Cross beams tie the two side frames of a gantry printer together. At each beam end, this part joins the beam to a corner post. Datum: the post's vertical centreline and the beam's mid-height.

- Post: hollow section with 8 mm walls, 80 mm wide at the face. Its corners have a 16 mm radius, so the middle 48 mm are flat. Two M16 bolts pass through it on the centreline, 42 mm above and below the datum, in welded steel sleeves that carry their preload across the post.
- Beam: hollow section with 8 mm walls, 180 mm high. Its corners have a 16 mm radius too, so the middle 148 mm of its face are flat. Its end stands 41 mm from the centreline, and its face is flush with the post's.
- The beam must be removable from the post.
- Load in the plane of the faces: a moment of 420 N m when the carriage drive pushes with its rated force, and 450 N of weight.
- At the front right, the control panel's arm, 40 mm wide and 30 high, is fixed to its face, 85 mm inward and 15 mm below the datum.
- 48 a year are needed.

As both faces are flush, a flat plate across the joint is enough. I cut it by laser from 10 mm S235, which welds well to the beam, and bolt it to the post.

The plate is 136 mm high on a 180 mm beam, whose face is flat over only 148 mm. This leaves 6 mm of flat above and below for the weld. At a height of 170 mm, the upper and lower edges would stand 11 mm past the flat, with a gap of up to 4.4 mm behind them, and a fillet weld would have no seat there. The plate reaches from the post's outer edge to 145 mm past the centreline, so it laps the beam by 104 mm. The inner corners have a 60 mm radius, as 80 mm doesn't fit this height. The weld can run round that end without a sharp corner, where a crack would start.

The weakest section runs through the two 17.5 mm bolt holes. Its modulus is about 22 cm³, and 420 N m gives 19 MPa, for which S235 is ample. The bolts each see about 420 / 0.084 = 5,000 N, which the clamped faces should carry by friction.

The model, in CadQuery:

```python
"""Lap plate."""

import cadquery as cq

CLEAR = {3: 3.4, 4: 4.5, 5: 5.5, 6: 6.6, 8: 9, 10: 11, 12: 14, 16: 17.5, 20: 22}
POST = (140, 80)
LAP_L, LAP_H, LAP_T, LAP_BOLTS = 185, 136, 10, 84  # the height leaves 6 of the beam's flat above and below for the weld


def row(pitch, count):
    return [(k - (count - 1) / 2) * pitch for k in range(count)]


result = (
    cq.Workplane("XY", origin=(-POST[1] / 2, 0, 0))
    .box(LAP_L, LAP_H, LAP_T, centered=(False, True, False))
    .edges("|Z and >X")
    .fillet(60)
    .edges("|Z and <X")
    .fillet(6)
    .faces(">Z")
    .workplane(origin=(0, 0, LAP_T))
    .pushPoints([(0, v) for v in row(LAP_BOLTS, 2)])
    .hole(CLEAR[16])
)
```
